At the free end of a robot's hollow beam we need an end piece that does three jobs: it closes the beam, tensions a drive belt and carries an end-of-travel buffer. Measure from the beam's rail face (y = 0, outward positive) and its mid-height (z = 0).

- Beam end: y = -48 to 0, z = ±55 mm, with M6 threads at y = -6 and -42, z = ±49.
- Belt idler's fork, inside the beam: one M5 thread in its heel at y = -6, z = 0. It must be drawn outward to tension the belt, then locked against flat lands at z = ±14.
- Buffer: 18 mm across, M5 stud 6 mm long, centred at y = 13, z = -19, facing back along the beam. It passes on 2.4 kN when the carriage strikes.
- A moving plate passes at y = 24.

Make it for 300 robots a year.

The buffer sits outside the beam's section, so the plate has to overhang: it is 70 mm wide, from y = -48 to 22, and 110 mm high. The strike tries to peel it off the beam. At the near screw line the moment is 2,400 x 19 = 46 Nm. With the holes taken out, 8 mm of thickness gives about 60 MPa there, which suits 6061-T6. The most loaded M6 sees roughly 2.5 kN.

It is a flat plate, milled in two set-ups. Four M6 heads are sunk 4.5 mm, leaving 3.5 mm under each.

A clear M5 hole at mid-height lets one screw pull the fork outward. Two M5 threads, 14 mm above and below, take set screws that push against the fork's heel, so pull and push lock the tension. The buffer's stud has its own through thread.

The part in CadQuery (millimetres):

```python
"""Nose plate. y and z are measured as in the brief. x = 0 is the robot's swivel axis: the beam ends at x = -586, and the plate lies outside it, to x = -594."""

import cadquery as cq

CLEAR = {3: 3.4, 4: 4.5, 5: 5.5, 6: 6.6, 8: 9, 10: 11, 12: 13.5}
SINK = {4: 8, 5: 9.5, 6: 11, 8: 14.5}
BEAM_L = 530
BEAM_H = 110
BEAM_D = 48
BEAM_ROOT = -56
PORT_IN = 6
X_MOTOR_Y = -6
NOSE_T = 8
NOSE_X = BEAM_ROOT - BEAM_L
NOSE_BUFFER_AT = (13, -19)
COVER_BACK = 22


def pair(span, middle=0):
    return middle - span / 2, middle + span / 2


PORTS = [(y, z) for y in (-PORT_IN, PORT_IN - BEAM_D) for z in pair(BEAM_H - 2 * PORT_IN)]
JACK_HOLE = (X_MOTOR_Y, 0)
LOCK_HOLES = [(X_MOTOR_Y, z) for z in pair(28)]


def make_nose_plate():
    outside = cq.Workplane("YZ", origin=(NOSE_X - NOSE_T, 0, 0))
    return (
        outside.center((COVER_BACK - BEAM_D) / 2, 0)
        .rect(COVER_BACK + BEAM_D, BEAM_H)
        .extrude(NOSE_T)
        .edges("|X")
        .fillet(2)
        .copyWorkplane(outside)
        .pushPoints(PORTS)
        .circle(CLEAR[6] / 2)
        .cutBlind(NOSE_T)
        .pushPoints(PORTS)
        .circle(SINK[6] / 2)
        .cutBlind(4.5)
        .pushPoints([JACK_HOLE])
        .circle(CLEAR[5] / 2)
        .cutBlind(NOSE_T)
        .pushPoints([*LOCK_HOLES, NOSE_BUFFER_AT])
        .circle(5 / 2)
        .cutBlind(NOSE_T)
    )


result = make_nose_plate()
```
